Eleven cables, 5 to 12 mm thick, run from a control cabinet across a gap to a cable duct behind a conveyor. They need something to lie in.

- The gap is 1,045 mm from the duct's upright lip to the cabinet's cable entry. The lip's top edge is 842 mm above the floor.
- At the cabinet the cables arrive side by side over a width of 120 mm, centred at a height of 850 mm.
- The entry has two M6 threads, 55 mm to each side of its middle and at a height of 818 mm.
- At the conveyor it may be welded to the stainless duct.
- Cables are added later, so they must go in without threading.
- A hand may lean on it with 200 N. Wet floor below, wiped down.

Cables that are added later call for an open top, so this is a shallow channel, laser-cut and folded from 1.9 mm stainless 304. It is 160 mm wide with 30 mm lips along both sides, and 1,055 mm long, so it rests 10 mm over the duct's lip, where it is welded.

The lips do the carrying. With 200 N at mid-span the channel sags about 1 mm and sees some 53 MPa. The same sheet left flat would fold up.

At the cabinet the floor turns down into a tab with two 6.6 mm holes for the entry's threads. Turned down, it stays out of the cables' way, and they run straight onto the floor. The tab is 8 mm narrower on each side than the channel, and the lips stop 6 mm short of the ends, so the folds don't run into one another. The part is passivated after welding.

Edges as the laser cuts them are too sharp for the tops of the lips, on which a hand leans, and for the floor's end at the conveyor, over which the cables bend down into the duct. These are rounded to 0.5 mm on both faces of the sheet, and all other edges are deburred, while the sheet is still flat.

The part in CadQuery (millimetres):

```python
"""Cross duct, drawn upside down: z = 0 is its underside, 842 above the ground, and z points down. y = 0 is its end at the conveyor, and the cabinet is toward -y."""

import cadquery as cq

THIN = 1.9
FRAME_T = 3.42
BEND_R = 2.5
CLEAR = 6.6
LANE_W = 330
BELT_SIDE = 9
LANE_IN = LANE_W / 2 + BELT_SIDE
LANE_OUT = LANE_IN + FRAME_T
BAY_Y = 1600
BAY_D = 500
FRONT_WAY_Z = 850
BAY_SKIN = 12
LANE_DUCT_W = 130
LANE_DUCT_Z = 822
LANE_DUCT_LIP = 20
CROSS_DUCT_W = 160
ENTRY_HOLE = (55, -32)

CROSS_DUCT_L = BAY_Y - BAY_D / 2 + BAY_SKIN - 10 - LANE_OUT - LANE_DUCT_W + 10
CROSS_DUCT_Z = LANE_DUCT_Z + LANE_DUCT_LIP

setback = BEND_R + THIN
half, end = CROSS_DUCT_W / 2, setback - CROSS_DUCT_L
lip, short = 30, 6
flange_top = BEND_R + 32

# upside down, from the conveyor to the cabinet
floor = cq.Workplane("XY").box(2 * (half - setback), -end, THIN).translate((0, end / 2, -THIN / 2))

# the floor with its side lips, which stop short of both ends
channel = (
    cq.Workplane("XZ", origin=(0, -short, 0))
    .moveTo(half, -lip)
    .lineTo(half, -setback)
    .tangentArcPoint((half - setback, 0), relative=False)
    .lineTo(setback - half, 0)
    .tangentArcPoint((-half, -setback), relative=False)
    .lineTo(-half, -lip)
    .lineTo(THIN - half, -lip)
    .lineTo(THIN - half, -setback)
    .tangentArcPoint((setback - half, -THIN), relative=False)
    .lineTo(half - setback, -THIN)
    .tangentArcPoint((half - THIN, -setback), relative=False)
    .lineTo(half - THIN, -lip)
    .close()
    .extrude(-end - 2 * short)
)

# the floor with its flange at the cabinet
end_flange = (
    cq.Workplane("YZ")
    .moveTo(end - BEND_R, flange_top)
    .lineTo(end - BEND_R, BEND_R)
    .tangentArcPoint((end, 0), relative=False)
    .lineTo(0, 0)
    .lineTo(0, -THIN)
    .lineTo(end, -THIN)
    .tangentArcPoint((-CROSS_DUCT_L, BEND_R), relative=False)
    .lineTo(-CROSS_DUCT_L, flange_top)
    .close()
    .extrude(half - 8, both=True)
)

entry_holes = (
    cq.Workplane("XZ", origin=(0, -CROSS_DUCT_L, CROSS_DUCT_Z - FRONT_WAY_Z - ENTRY_HOLE[1]))
    .pushPoints([(ENTRY_HOLE[0], 0), (-ENTRY_HOLE[0], 0)])
    .circle(CLEAR / 2)
    .extrude(-THIN)
)

duct = floor.union(channel).union(end_flange).cut(entry_holes)

# a hand leans on the lips, and the cables bend over the floor's end
result = duct.edges("(|Y and <Z) or (|X and >Y)").fillet(0.5)
```
